Two steel walls of a carriage meet at a right angle, and their outsides must show no joint. This part ties them together from inside the corner.
- Front wall: 15 mm thick. Side wall: 19 mm thick at the joint. Both are flat there and can take blind M6 threads 8.5 mm deep wherever the part asks for them.
- Other pins already locate the walls; the part only has to hold.
- Load: 2 kN, reversing, pulling the side wall square off the front wall's edge.
- Room: 35 mm from the corner along each wall, screw heads included, and from 100 to 272 mm above the base.
- A straight driver must reach everything from the open sides of the box: the walls opposite these two go on later.
- Indoors and dry. The shop needs 200 a year.

Since pins place the walls, the joint can be a plain clamp. I saw 140 mm from bright 28 mm square S235 bar; its drawn faces serve as seats, so it only needs drilling. The seats stay bare when the rest is painted.

Four 6.6 mm holes lead to the front wall and two to the side wall. All lie 19 mm from the corner and at different heights, so they never cross. M6 x 35 screws pass the 28 mm bar and engage 7 mm of thread. With heads the joint takes 34 mm, inside the 35 mm allowed.

At 10 N m an M6 pulls about 10 / (0.2 × 0.006) = 8.3 kN. On the front wall four screws hold 4 × 8.3 × 0.15 = 5.0 kN by friction, 2.5 times the load. On the side wall the pull pries the bar over its far edge: 2 × 8.3 × 9 / 28 = 5.3 kN before it lifts.

The part in build123d (millimetres):

```python
"""Front corner bar."""

from build123d import *

CLEAR = {4: 4.5, 5: 5.5, 6: 6.6, 8: 9, 10: 11}
BAR_W = 28
BAR_L = 140
BAR_LINE, BAR_SIDE_ZS, BAR_CROSS_ZS = 19, (-36, 36), (-54, -18, 18, 54)  # M6 for side wall and front wall, from the corner and from the bar's middle
BAR_SIDE_PLACES = [Location((BAR_LINE, 0, z), (90, 0, 0)) for z in BAR_SIDE_ZS]
BAR_CROSS_PLACES = [Location((0, BAR_LINE, z), (0, -90, 0)) for z in BAR_CROSS_ZS]


def corner_bar():
    """The bar with its two holes for the side wall. The z axis is the box's corner: x = 0 lies on the front wall and y = 0 on the side wall.
    z = 0 is the bar's middle, 200 mm above the base."""
    with BuildPart() as bar:
        Box(BAR_W, BAR_W, BAR_L, align=(Align.MIN, Align.MIN, Align.CENTER))
        with Locations(*BAR_SIDE_PLACES):
            Hole(CLEAR[6] / 2)
    return bar.part


with BuildPart() as bar:
    add(corner_bar())
    with Locations(*BAR_CROSS_PLACES):
        Hole(CLEAR[6] / 2)

result = bar.part
```
